Six rods carry this moving plate, and it carries the drive that turns the tool. Every gram is accelerated at about 30 m/s², so keep it light. Datum: tool axis, z = 0 through the ball centres.

- Ball studs: M8, six of them, in pairs on three sides at 0, 120 and 240°. Their seats lie 40 mm out and 27 mm to each side, facing away from each other; each stud enters up to 14 mm.
- Reducer, on top at z = 7: 40 mm pilot 8 mm long, 68 mm flange, six M3 on a 60 mm circle from 30°.
- Air ring, below at z = −7: 40 mm pilot 4 mm long, four M3 on a 46 mm circle from 75°.

The tool pulls down with 100 N and twists with up to 9 N m. A rod brings up to 330 N. Splash and wiping occur. Sixty a year.

The stud holes and pilots must agree closely, and 60 a year don't pay for a casting pattern on so small a part. I mill it from 6061-T6 plate, both faces and then the six stud holes from the sides, and anodise it.

The plate is 14 mm thick. That just holds the M8 threads, with 3 mm of metal above and below, and gives the two faces asked for. A 70 mm disc carries the reducer's flange, and three lugs, 54 mm wide, reach out to the studs. Between them the outline is cut back to save weight, with 6 mm fillets in the corners.

One bore of 40.03 mm runs right through and centres both reducer and air ring, so they share an axis. The stud threads are 17 mm deep. Their drill points stop about 8 mm apart in the lug, so the two holes don't meet. The lugs' outer edges are rounded by 6 mm.

The part in CadQuery (millimetres):

```python
"""Platform."""

from math import cos, hypot, radians, sin, tan
import cadquery as cq

AZIMUTHS = (-60, 60, 180)  # arms 1, 2 and 3
PLATFORM_R = 40
PITCH = {3: 0.5, 4: 0.7, 5: 0.8, 6: 1, 8: 1.25, 12: 1.75}
TAP_DRILL = {3: 2.5, 4: 3.3, 5: 4.2, 6: 5, 8: 6.8, 12: 10.2}
SLIP = 0.03
LEAD_IN = 0.5
TIP_W = 54
STUD_HOLE_L = 17
PLATFORM_T, PLATFORM_DISC, PLATFORM_ROUND, PLATFORM_FILLET = 14, 70, 6, 6
TOOL_TURN = -30  # how reducer and air ring are turned in the robot, as AZIMUTHS are; this plate's x axis points along arm 1, so here they are turned by 30 degrees
RED4_PILOT = 40
RED4_BOLTS = 60
PLATFORM_THREAD_L = 7.5
RING_BOLTS = 46
RING_THREAD_L = 6


def polar(r, angle):
    return r * cos(radians(angle)), r * sin(radians(angle))


def circle_of(d, count, start=0):
    return [polar(d / 2, start + k * 360 / count) for k in range(count)]


def slope(angle):
    return tan(radians(angle))


PLATFORM_SCREWS = circle_of(RED4_BOLTS, 6, TOOL_TURN - AZIMUTHS[0])
RING_THREADS = circle_of(RING_BOLTS, 4, 45 + TOOL_TURN - AZIMUTHS[0])


def turned(corners):
    """The solid of revolution about z of a half section (r, z)."""
    return cq.Workplane("XZ").polyline(corners).close().revolve(360, (0, 0, 0), (0, 1, 0)).val()


def tap_drill_depth(d, depth):
    return depth + 3 * PITCH[d]


def tapped(d, depth):
    """A blind thread along -z, with the tap drill three pitches deeper."""
    r, deep = TAP_DRILL[d] / 2, tap_drill_depth(d, depth)
    return turned([(0, 0), (d / 2, 0), (d / 2, -depth), (r, -depth), (r, -deep), (0, -deep - r / slope(59))])


def sink(body, cutter, places, plane):
    """Subtracts a hole at each place on a plane."""
    return (
        body.copyWorkplane(cq.Workplane(plane))
        .pushPoints(places)
        .cutEach(lambda loc: cutter.moved(loc), True)
    )


def level(z):
    return cq.Plane.named("XY", origin=(0, 0, z))


def from_below(cutter):
    return cutter.mirror("XY")


def platform_blank():
    reach = PLATFORM_R + PLATFORM_T / 2
    body = cq.Workplane("XY").circle(PLATFORM_DISC / 2).extrude(PLATFORM_T / 2, both=True)
    arm = cq.Workplane("XY").box(reach, TIP_W, PLATFORM_T, centered=(False, True, True))
    for a in (0, 120, 240):
        body = body.union(arm.rotate((0, 0, 0), (0, 0, 1), a))
    return (
        body.edges("|Z")
        .filter(lambda e: hypot(e.Center().x, e.Center().y) < PLATFORM_R)
        .fillet(PLATFORM_FILLET)
    )


def stud_faces():
    """The six faces of the platform that the studs screw into."""
    planes = []
    for a in (0, 120, 240):
        x, y = polar(PLATFORM_R, a)
        for side in (-1, 1):
            nx, ny = polar(side, a + 90)
            origin = (x + nx * TIP_W / 2, y + ny * TIP_W / 2, 0)
            planes.append(cq.Plane(origin=origin, xDir=(0, 0, 1), normal=(nx, ny, 0)))
    return planes


top = PLATFORM_T / 2
platform = (
    platform_blank()
    .edges()
    .filter(lambda e: e.geomType() == "LINE" and abs(e.Length() - TIP_W) < 0.01)
    .fillet(PLATFORM_ROUND)
)

# one bore centres the reducer and the air ring
platform = platform.faces(">Z").workplane(origin=(0, 0, 0)).hole(RED4_PILOT + SLIP)
platform = (
    platform.faces("|Z")
    .edges("%CIRCLE")
    .filter(lambda e: abs(e.radius() - (RED4_PILOT + SLIP) / 2) < 0.001)
    .chamfer(LEAD_IN)
)

platform = sink(platform, from_below(tapped(3, RING_THREAD_L)), RING_THREADS, level(-top))
platform = sink(platform, tapped(3, PLATFORM_THREAD_L), PLATFORM_SCREWS, level(top))
for face in stud_faces():
    platform = sink(platform, tapped(8, STUD_HOLE_L), [(0, 0)], face)

result = platform
```
